A drone's autopilot measures motion, so it has to be shielded from the rotors' vibration (35 Hz and up). Design the plate that it rides on.

The autopilot is a box of 60 × 44 × 18 mm, 75 g, stuck down with foam tape. The plate floats on four bought silicone balls, 10 mm in diameter, whose necks button into 5 mm holes in 2 mm sheet; their lips stand up 1.5 mm above it. Underneath is the equipment deck. Counted from the middle, it has solid material for the balls only between 22 and 47 mm fore and aft. Beyond 47 mm leads come up through it and bend over the plate's ends to the box. Battery packs leave a lane 71 mm wide. 200 a year.

The balls set the thickness at 2 mm. Phenolic laminate comes in that gauge, is light and doesn't conduct, and it can be routed from sheet with no tooling.

The balls belong outside the box, so that their lips don't lift it and the box can't tip over them. I put the holes at 37 mm fore and aft and 20 mm to each side. There a ball covers 32 to 42 mm, inside the deck's solid strip, and its lip clears the end of the box at 30 mm.

The plate is 88 × 54 mm. Its ends stop at 44 mm, which leaves the leads their way up, and its sides keep over 8 mm from the packs. Corners of 7 mm radius follow the holes and spare the leads a sharp edge.

CAD program (build123d, mm):

```python
"""Autopilot plate."""

from build123d import *

PLATE = 2
CORNERS = [(1, 1), (-1, 1), (-1, -1), (1, -1)]
SMALL_DAMPER = (10, 5)
PILOT_PLATE = (88, 54)
PILOT_DAMPERS = [(37 * i, 20 * j) for i, j in CORNERS]

with BuildPart() as plate:
    with BuildSketch():
        RectangleRounded(*PILOT_PLATE, 7)
        with Locations(*PILOT_DAMPERS):
            Circle(SMALL_DAMPER[1] / 2, mode=Mode.SUBTRACT)
    extrude(amount=PLATE)

result = plate.part
```
